Two of these run side by side through a robot's arm tube and bring torque to the wrist; 3,000 a year. One design should serve both.

Measure back from the wrist centre, in mm. A needle bush with a 5 bore sits at 123–132. At 134–144 the shaft drives a spur wheel of 38 teeth, module 0.7, shift −0.4, on 17.5 centres. A ball bearing with a 12 bore, already in the tube, sits at 156–161, and one with an 8 bore at 855–862. The belt pulley has an 8 bore and a 2 × 2 × 10 key; it sits at 885–896 on one shaft and 871–882 on the other. A loose sleeve on the shaft spaces it from the 8 mm bearing, and a plate at 904 closes the room behind.

Peak torque is 2.4 N m, and top speed 860 rpm. The shaft goes in from the rear; the wrist is fitted afterwards.

The 17.5 mm centres leave 12 teeth for the pinion, too small to key on, so it is cut into the shaft. Its shift of +0.4 matches the wheel. Over the tips it measures 10.4 mm, which passes through the 12 mm bearing when the shaft goes in from the rear.

Bar drawn to 12 mm comes at or under size, too loose for the front bearing, so the middle is 13 mm bar ground all along to 12.008 mm, and only the ends are turned. Between the ball bearings, 694 mm apart, it would whirl near 3,000 rpm, far above 860. At peak torque it winds up by about 0.6°.

16MnCr5 lets the teeth and the 5 mm needle track be case-hardened while the rest stays tough. The thinnest round section that carries torque is a 7 mm relief behind the teeth: 16 × 2,400 / (π × 7³) = 36 MPa. Bending is worse. The teeth push with 2 × 2,400 / (8.4 × cos 20°) = 608 N, of which the needle bush takes 608 × 19.5 / 31 = 382 N, 5.5 mm from the root of the 5 mm track: 32 × 382 × 5.5 / (π × 5³) = 171 MPa. The shaft turns under this push, so the stress reverses at every turn, and the corner at that root raises it: with a 0.2 mm radius up to 2.3 times, to 393 MPa. The steel bears about 500 MPa reversed, so with that radius it holds. The model draws the corner sharp; the drawing must ask for the radius, and the 1 mm between root and bush leaves room for it.

Each shaft gets both keyseats, so either one fits either side. Journals are ground.

The model, in build123d:

```python
"""Drive shaft."""

from math import acos, atan2, cos, degrees, dist, pi, radians, sin, tan
from typing import NamedTuple
from build123d import *

def polar(radius, angle, centre=(0, 0)):
    return (centre[0] + radius * cos(radians(angle)), centre[1] + radius * sin(radians(angle)))


FOREARM = 720
DRIVE_FLOOR = -142
DRIVE_SEAM = -184
Y = Vector(0, 1, 0)
PITCH = {3: 0.5, 4: 0.7, 5: 0.8, 6: 1, 8: 1.25, 10: 1.5, 12: 1.5, 16: 2}  # M12 is a fine thread
LEAD_IN = 0.5
K5 = 0.008
BEARINGS = {"608": (8, 22, 7), "6002": (15, 32, 9), "6005": (25, 47, 12), "6801": (12, 21, 5), "6804": (20, 32, 7), "6901": (12, 24, 6),
            "6904": (20, 37, 9), "6816": (80, 100, 10), "6818": (90, 115, 13), "6916": (80, 110, 16), "6917": (85, 120, 18),
            "20204": (20, 47, 14), "32005": (25, 47, 15)}  # bore, outside, width
JOURNAL = {size: bore + K5 for size, (bore, _, _) in BEARINGS.items()}
JIG_POINT = 118  # degrees, a twist drill's point; holes drilled with it are reamed to their full depth


class Turning(NamedTuple):
    """Outside and bore of a turned piece, as (diameter, z) with z rising; a third number rounds the way there."""
    outside: list
    bore: list = []
    grooves: list = []


class Key(NamedTuple):
    """A parallel key to DIN 6885, on +x of its shaft."""
    shaft: float
    width: float
    height: float
    sunk: float
    start: float
    length: float

    @property
    def floor(self):
        return self.shaft / 2 - self.sunk

    @property
    def roof(self):
        return self.floor + self.height + 0.3


class Gear(NamedTuple):
    module: float
    teeth: int
    start: float
    end: float
    shift: float = 0

    @property
    def backlash(self):
        """Off each tooth as ground after hardening; a mesh has twice as much."""
        return 0.02 * self.module

    @property
    def tip(self):
        return self.module * (self.teeth + 2 + 2 * self.shift)


def heading(a, b):
    return degrees(atan2(b[1] - a[1], b[0] - a[0]))


def apex(a, from_a, b, from_b, side=1):
    """The point at those distances from a and b, on the left (1) or right (-1) of the line from a to b."""
    span = dist(a, b)
    return polar(from_a, heading(a, b) + side * degrees(acos((span**2 + from_a**2 - from_b**2) / (2 * span * from_a))), a)


def level(z):
    return Plane.XY.offset(z)


def across(x):
    """The plane at x, drawn in y and z; it looks toward +x."""
    return Plane.YZ.offset(x)


def outline(corners, plane=Plane.XY):
    """A face through corners (x, y) or (x, y, radius)."""
    points, path = [Vector(*c[:2]) for c in corners], []
    if sum(a.cross(b).Z for a, b in zip(points, points[1:] + points[:1])) < 0:
        return outline(corners[::-1], plane)
    for k, (corner, p) in enumerate(zip(corners, points)):
        if len(corner) < 3 or not corner[2]:
            path.append([p])
            continue
        back, on = (points[k - 1] - p).normalized(), (points[(k + 1) % len(points)] - p).normalized()
        half, radius = acos(back.dot(on)) / 2, corner[2]
        crown = p + (back + on).normalized() * (radius / sin(half) - radius)
        path.append([p + back * (radius / tan(half)), crown, p + on * (radius / tan(half))])
    return closed(path, plane)


def closed(path, plane=Plane.XY):
    """A face through single points and three-point arcs, joined by lines."""
    edges = []
    for part, following in zip(path, path[1:] + path[:1]):
        if len(part) == 3:
            edges.append(Edge.make_three_point_arc(*part))
        if (Vector(part[-1]) - Vector(following[0])).length > 1e-6:
            edges.append(Edge.make_line(part[-1], following[0]))
    return plane * Face(Wire(edges))


def hull(circles, plane=Plane.XY, grow=0):
    """The face inside a band laid anticlockwise round circles (x, y, radius)."""
    leaves = [heading(a, b) - degrees(acos((a[2] - b[2]) / dist(a[:2], b[:2]))) for a, b in zip(circles, circles[1:] + circles[:1])]
    arcs = [(c, leaves[k - 1], (leaves[k] - leaves[k - 1]) % 360) for k, c in enumerate(circles)]
    return closed([[polar(c[2] + grow, start + sweep * f, c) for f in (0, 0.5, 1)] for c, start, sweep in arcs], plane)


def disc(d, plane=Plane.XY, at=(0, 0)):
    return plane * Face(Wire.make_circle(d / 2, Plane((*at, 0))))


def oblong(x0, x1, y0, y1, radius=0, plane=Plane.XY):
    return outline([(x0, y0, radius), (x1, y0, radius), (x1, y1, radius), (x0, y1, radius)], plane)


def spun(profile, plane=Plane.XY, at=(0, 0), mode=Mode.ADD):
    """Revolves corners (radius, height) about the plane's normal."""
    origin = plane.from_local_coords((*at, 0))
    return revolve(outline(profile, Plane(origin, plane.x_dir, -plane.y_dir)), Axis(origin, plane.z_dir), mode=mode)


def machine(cuts):
    """Takes the cuts out of the piece; blind threads end in their tap drill."""
    tools = {}
    for cut in cuts:
        r, profile = cut.d / 2, [(0, 0)]
        profile += [(r + LEAD_IN, 0), (r, LEAD_IN)] if cut.kind == "seat" else [(r, 0)]
        profile.append((r, cut.depth))
        if cut.kind == "tap" and not cut.through:
            core = r - PITCH[cut.d] / 2
            profile += [(core, cut.depth), (core, cut.depth + 2 * PITCH[cut.d])]
        if cut.kind == "ream" and not cut.through:
            profile += [(r - 0.1, cut.depth)] if cut.point == JIG_POINT else [(r - 0.1, cut.depth), (r - 0.1, cut.depth + 1)]
        point = profile[-1][0] * tan(radians(90 - cut.point / 2)) if cut.kind in ("drill", "tap", "ream") and not cut.through else 0
        tool = spun([*profile, (0, profile[-1][1] + point)], Plane(cut.at, z_dir=cut.along), mode=Mode.PRIVATE)
        tools.setdefault((cut.kind, cut.d), []).append(tool)
    for alike in tools.values():
        add(alike, mode=Mode.SUBTRACT)


def steps(start, *lands, bore=False, edge=LEAD_IN):
    """A stepped contour from lands (diameter, end), with every outer edge chamfered."""
    way, points = -1 if bore else 1, []
    for k, (d, end) in enumerate(lands):
        rise = way * (d - lands[k - 1][0]) / 2 if k else edge
        fall = way * (d - lands[k + 1][0]) / 2 if k + 1 < len(lands) else edge
        first, last = min(max(rise, 0), edge), min(max(fall, 0), edge)
        points += [(d - 2 * way * first, start), (d, start + first), (d, end - last), (d - 2 * way * last, end)]
        start = end
    return [p for k, p in enumerate(points) if not k or dist(p, points[k - 1]) > 1e-6]


def turn(shape):
    inside = shape.bore or [(0, shape.outside[0][1]), (0, shape.outside[-1][1])]
    corners, path = shape.outside + inside[::-1], []
    for before, (d, z, *radius) in zip(corners[-1:] + corners, corners):
        a, b = (before[0] / 2, before[1]), (d / 2, z)
        path.append([a, polar(radius[0], heading(a, b) - 90, apex(a, radius[0], b, radius[0])), b] if radius else [b])
    revolve(closed(path, Plane.XZ), Axis.Z)
    for d, start, end in shape.grooves:
        spun([(d / 2, start), (d, start), (d, end), (d / 2, end)], mode=Mode.SUBTRACT)


def half_tooth(module, teeth, shift, backlash, radius):
    """Half the angle of a 20 degree involute tooth at that radius."""
    pressure = radians(20)
    roll = acos(min(1, module * teeth / 2 * cos(pressure) / radius))
    thick = pi / 2 + 2 * shift * tan(pressure) - backlash / module
    return degrees(thick / teeth + tan(pressure) - pressure - tan(roll) + roll)


def cut_teeth(gear):
    """Cuts the gaps of a spur gear, with a tooth on +x."""
    tip = gear.tip / 2 + 0.1
    root = gear.tip / 2 - 2.25 * gear.module
    foot = max(root, gear.module * gear.teeth / 2 * cos(radians(20)))
    half = {r: half_tooth(gear.module, gear.teeth, gear.shift, gear.backlash, r) for r in (root, foot, (foot + tip) / 2, tip)}
    path = []
    for k in range(gear.teeth):
        rising, falling = ([polar(r, 360 * k / gear.teeth + side * half[r]) for r in (root, foot, (foot + tip) / 2, tip)] for side in (-1, 1))
        path += [rising[:1], rising[1:], falling[:0:-1], falling[:1]]
    gaps = Face(disc(gear.tip + 1).outer_wire(), [closed(path).outer_wire()])
    extrude(level(gear.start) * gaps, gear.end - gear.start, mode=Mode.SUBTRACT)


BEVEL_FLANK = (-0.72, -0.65, -0.5, -0.25, 0.05, 0.4, 0.75, 1.1)  # heights in modules, from under the lowest contact to over the tip
BEVEL_DEDENDUM, BEVEL_FILLET = 1.25, 0.3  # modules


def bevel_gap(gear, size):
    """The section of the tooth gap on +x, square to the pitch cone: its plane, and one side from the floor up as fillet, wall and flank."""
    d, z = gear.point(size, 0)
    plane = Plane((d / 2, 0, z), -Y, (sin(gear.cone), 0, cos(gear.cone)))
    rays = [gear.flank_ray(gear.shift + height) for height in BEVEL_FLANK]
    foot, *rest = (tuple(plane.to_local_coords(ray * (plane.origin.length / ray.dot(plane.z_dir))))[:2] for ray in rays)
    radius = BEVEL_FILLET * gear.module * size
    corner = [polar(radius, angle, (foot[0] - radius, (gear.shift - BEVEL_DEDENDUM) * gear.module * size + radius)) for angle in (-90, -45, 0)]
    return plane, [Edge.make_three_point_arc(*corner), Edge.make_line(corner[2], foot), Edge.make_spline([Vector(p) for p in (foot, *rest)])]


def cut_bevel_teeth(gear):
    sections = []
    for plane, side in (bevel_gap(gear, size) for size in gear.ends):
        other, over = [edge.mirror(Plane.YZ) for edge in side], Vector(0, (gear.shift + 1.2) * gear.module * gear.ends[1])
        roof = [Edge.make_line(side[-1] @ 1, over), Edge.make_line(over, other[-1] @ 1)]
        sections.append(plane * Wire([Edge.make_line(other[0] @ 0, side[0] @ 0), *side, *roof, *other[::-1]]))
    gap = Solid.make_loft(sections, ruled=True)
    add([gap.rotate(Axis.Z, 360 * (k + 0.5) / gear.teeth) for k in range(gear.teeth)], mode=Mode.SUBTRACT)


def key_face(key):
    ends = (key.start + key.width / 2, key.start + key.length - key.width / 2)
    return hull([(0, z, key.width / 2) for z in ends], across(key.floor))


def cut_keyseat(key):
    extrude(key_face(key), key.height, mode=Mode.SUBTRACT)


def flat_face(flat):
    """The face of a flat (height over the axis, from, to) on +x of a shaft."""
    height, start, end = flat
    return oblong(-9, 9, start, end, 0, across(height))


def cut_keyway(key):
    extrude(oblong(0, key.roof, -key.width / 2, key.width / 2, 0, level(key.start)), 60, both=True, mode=Mode.SUBTRACT)


TICK_W, TICK_L, TICK_DEEP = 1.5, 5, 0.5


def cut_ticks(ticks):
    for floor in ticks:
        extrude(hull([(x, 0, TICK_W / 2) for x in (-TICK_L / 2, TICK_L / 2)], floor), 3 * TICK_DEEP, mode=Mode.SUBTRACT)


def turned_piece(shape, cuts=(), gear=None, key=None, flat=None, ticks=()):
    with BuildPart() as piece:
        turn(shape)
        machine(cuts)
        cut_ticks(ticks)
        if flat:
            extrude(flat_face(flat), 3, mode=Mode.SUBTRACT)
        if key:
            (cut_keyway if shape.bore and abs(min(d for d, _ in shape.bore) - key.shaft) < 0.1 else cut_keyseat)(key)
        if gear:
            (cut_teeth if isinstance(gear, Gear) else cut_bevel_teeth)(gear)
    return piece.part


PULLEY_W = 9.8
PULLEY_FLANGE = 1.2
PULLEY_X = {5: -176, 6: -162}
PULLEY_L = PULLEY_W + PULLEY_FLANGE
PULLEY_KEY = Key(8, 2, 2, 1.2, 0.5, 10)
SHAFT_PINION = Gear(0.7, 12, 133, 144, 0.4)
SHAFT_SHOULDER, SHAFT_END = FOREARM - DRIVE_FLOOR - 7, FOREARM - DRIVE_SEAM - 1
TIP_TRACK = 5 - 0.004
SHAFT_TIP = 123
DRIVE_SHAFT = Turning(
    [*steps(SHAFT_TIP, (TIP_TRACK, SHAFT_PINION.start), (SHAFT_PINION.tip, 146), edge=0.3)[:-1],
     *steps(152, (JOURNAL["6801"], SHAFT_SHOULDER), (JOURNAL["608"], SHAFT_END), edge=0.3)[1:]],
    [],
    [(8, SHAFT_PINION.end, 154), (7, SHAFT_PINION.end, 149.5)],
)
DRIVE_KEYS = {number: PULLEY_KEY._replace(start=FOREARM - x - PULLEY_L + PULLEY_KEY.start) for number, x in PULLEY_X.items()}  # each shaft has both seats

with BuildPart() as shaft:
    add(turned_piece(DRIVE_SHAFT, gear=SHAFT_PINION))
    for size in DRIVE_KEYS.values():
        cut_keyseat(size)

result = shaft.part
```
